- Carries one diving plane of a model submarine and turns it by ±25°. Two per boat, 40 a year.
- All distances run outward from the propeller shaft's axis, square to it.
- A fixed sleeve round the shaft fills the first 4 mm.
- Yoke: bore 3.2 mm, from 7 to 20 mm, with an M3 set screw at 12 mm. It can put in up to 0.24 N m.
- Bush: bore 3.25 mm, from 32.4 to 43.4 mm.
- Plane: bonded on, from 43.6 mm outward; 8 mm thick at 40 mm, tapering to 2.6 mm at its tip, 140 mm out. It must not turn on the stock if the bond fails.
- Worst load: a 20 N knock at the plane's tip, up or down.
- Always wet, in chlorinated pool water.

Bending decides this piece. The tip stands 97 mm outside the bush, so the knock makes 1.93 N m. A rod that fits the 3.25 mm bore can hardly be thicker than 1/8 inch, 3.175 mm, and that sees 615 MPa. Annealed stainless would stay bent; spring-temper wire springs back. It comes straightened to size, so only the ends are turned and the flats milled.

The stock is 54 mm long, from 8 to 62 mm. That gives the plane 18 mm of hold, and where the stock ends the plane is still 6.8 mm thick, enough to leave a wall on both sides.

A notch 5 mm long, with its floor 1.2 mm from the axis, takes the set screw, which then drives on a flat and keeps the stock from sliding out. The outer 7 mm are flattened on both sides to a tongue 1.8 mm thick, which keys the plane. The ends have 0.6 mm chamfers to enter bush and yoke.

The model, in OpenSCAD:

```openscad
// Half stock. z runs outward from its inner end, which lies 8 mm from the propeller shaft's axis.

$fn = 96;

STOCK_D = 25.4 / 8;
STOCK_START = 8;
STOCK_L = 54;
STOCK_FLAT = 1.2;
STOCK_NOTCH = 5;
STOCK_KEY_FLAT = 0.9;
STOCK_KEY_L = 7;
STOCK_END = 0.6;
YOKE_SCREW_Y = 12;
eps = 0.01;

// A rod up from z = 0 with chamfered ends; flats [from, to, distance from the axis] face +y.
module rod(d, length, flats = [], end = 0.3) {
    difference() {
        rotate_extrude()
            polygon([
                [0, 0],
                [d / 2 - end, 0],
                [d / 2, end],
                [d / 2, length - end],
                [d / 2 - end, length],
                [0, length]
            ]);
        for (f = flats)
            translate([-d, f[2], f[0]])
                cube([2 * d, d, f[1] - f[0]]);
    }
}

function stock_flats(length) =
    let (notch = YOKE_SCREW_Y - STOCK_START)
    [
        [notch - STOCK_NOTCH / 2, notch + STOCK_NOTCH / 2, STOCK_FLAT],
        [length - STOCK_KEY_L, length + eps, STOCK_KEY_FLAT]
    ];

length = STOCK_L;

difference() {
    rod(STOCK_D, length, stock_flats(length), STOCK_END);
    translate([-STOCK_D, -STOCK_KEY_FLAT - STOCK_D, length - STOCK_KEY_L])
        cube([2 * STOCK_D, STOCK_D, STOCK_KEY_L + eps]);
}
```
